Two things hang inside the polypropylene lid of a watertight case, and no screw may pierce its roof. One small holder should serve both.

- An attitude unit of 50 g lies against the roof. On two opposite sides it has a flange 3 mm thick and 34 mm wide, with its edges 58 mm apart. The unit's body begins 10 mm in from each edge. Each flange has two 3.2 mm holes, 24 mm apart and 3 mm in from the edge.
- A wooden beam, 18 mm thick and under 100 g, stands on edge against the roof and is held from one side face.
- Screws to hand: 2.9 mm tapping screws, 9.5 and 16 mm long.
- Knocks in handling; 0 to 45 °C.
- Two holders for each job, four a year.

Polypropylene hardly takes glue, but it welds to itself, so the holder is polypropylene and is welded to the roof. It is sawn from strip as a block of 34 × 14 × 10 mm, and one rebate is milled, 8 mm wide and 3.2 mm deep. That leaves a foot of 34 × 6 mm and a lip 6.8 mm thick.

For the attitude unit two feet are welded down, 58.2 mm apart, and each lip reaches over a flange, 2.1 mm short of the body. A 9.5 mm screw passes the lip and enters the flange's hole by 2.5 mm. It pins the flange and stops 0.5 mm above the roof.

For the beam the block is turned on its side. A 16 mm screw passes the lip and goes 9.2 mm into the wood. It cuts its thread in both and cannot draw them together, so block and beam are clamped while it is driven. Only then is the block's 34 × 10 mm edge welded to the roof: the screws lie 9 mm from it, too near for a screwdriver's handle.

Both jobs use the same two 2.2 mm holes, 24 mm apart.

The unit must slide in sideways under two welded lips. A rebate of 3 mm, just as deep as the flange is thick, and feet 58 mm apart would leave it no play; 3.2 and 58.2 mm give it 0.2 mm each way. The weld beads run along the feet's outer sides and ends, clear of the flange. With the unit in the middle, the lips' holes lie 0.1 mm outside the flange's, and the screw has 0.15 mm of room all round.

The part in OpenSCAD (millimetres):

```openscad
// Lid cleat. z = 0 lies on the lid's roof; the lip, at -y, reaches over the attitude unit's flange.

$fn = 96;
eps = 0.01;

PILOT_D = 2.2;
ATTITUDE_FLANGE = 3;
FLANGE_PLAY = 0.2;  // the play lets the unit slide in sideways under two welded lips

// cleats welded into the lid take the screws of batten and attitude unit, so that none pierces the roof
CLEAT_L = 34;
CLEAT_H = 10;
CLEAT_LIP = 8;
CLEAT_ROOT = 6;
CLEAT_HOLES = [[-12, -3], [12, -3]];

module cleat() {
    difference() {
        translate([-CLEAT_L / 2, -CLEAT_LIP, 0])
            cube([CLEAT_L, CLEAT_LIP + CLEAT_ROOT, CLEAT_H]);

        translate([-CLEAT_L / 2 - eps, -CLEAT_LIP - eps, -eps])
            cube([CLEAT_L + 2 * eps, CLEAT_LIP + eps, ATTITUDE_FLANGE + FLANGE_PLAY + eps]);

        for (p = CLEAT_HOLES)
            translate([p[0], p[1], -eps])
                cylinder(d = PILOT_D, h = CLEAT_H + 2 * eps);
    }
}

cleat();
```
